- Three upright copper bars leave a switch side by side, and a short circuit drives them apart. This part braces them: up to 1.5 kN sideways from each bar.
- Datum: the centre of the middle bar. Bars are 6 mm thick plus a thin insulating coat, 50 high, at 35 mm centres.
- Both ends of the bars already carry wider parts when this one is fitted. There is free access from below.
- It seats on the flat end of an insulating base. Four M6 screws come through that base at 78 mm to each side, 25 above and below the datum, and reach 12 mm past its face.
- It touches all three phases at 600 V, in air of about 90 °C.
- 600 a year.

It must insulate and be strong at 90 °C, so it is GPO-3 glass-polyester laminate, routed to shape. At 600 a year a flat plate needs no mould.

Closed windows couldn't pass the parts on the bars' ends. The three slots are therefore open at the top, and the plate slides up from below. They are 7 mm wide, for a 6 mm bar and its coat. A bridge 30 mm high joins the webs under the slots.

Each web between slots is 28 mm wide and 12 thick, and stands up from the bridge. The bar's push acts about 28.5 mm above its root: 1,500 × 28.5 / (12 × 28² / 6) = 27 MPa, well inside what the laminate takes in bending.

The bridge is more heavily stressed than the webs. When two bars push apart, it alone ties their sides together, since the screws have play in the base and hold sideways only by friction. In a bridge only 16.5 mm high, bending and pull would add up to 1,500 × 36.75 / (12 × 16.5² / 6) + 1,500 / (12 × 16.5) = 109 MPa. GPO-3 breaks at about 125 MPa cold, and at less at 90 °C. The plate's lower edge is therefore 58.5 mm below the datum. At 30 mm high, the bridge sees 1,500 × 43.5 / (12 × 30² / 6) + 1,500 / (12 × 30) = 40 MPa, about a third of the cold strength.

The 12 mm thickness also gives the M6 screws their full reach in tapped holes, so no loose nuts are needed among the bars.

CAD program (build123d, mm):

```python
"""Keeper."""

from build123d import *

STAB_PITCH = 35
BAR_T = 6
BAR_H = 50
KEEPER_T = 12
STAB_SCREWS = [(x, z) for x in (-78, 78) for z in (-25, 25)]
CUT = Mode.SUBTRACT


def outline(points, radius=0):
    with BuildSketch() as shape:
        Polygon(*points, align=None)
        if radius:
            fillet(shape.vertices(), radius)
    return shape.sketch


def rect(x0, y0, x1, y1, radius=0):
    return outline([(x0, y0), (x1, y0), (x1, y1), (x0, y1)], radius)


def holes(points, d):
    with Locations(*points):
        Circle(d / 2, mode=CUT)


with BuildPart() as keeper:
    with BuildSketch(Plane.XZ):
        add(rect(-92, -58.5, 92, 39, 4))  # leaves a bridge 30 high under the slots
        with GridLocations(STAB_PITCH, 0, 3, 1):
            SlotCenterPoint((0, BAR_H / 2), (0, -BAR_H / 2), BAR_T + 1, mode=CUT)
        holes(STAB_SCREWS, 6)
    extrude(amount=KEEPER_T)

result = keeper.part
```
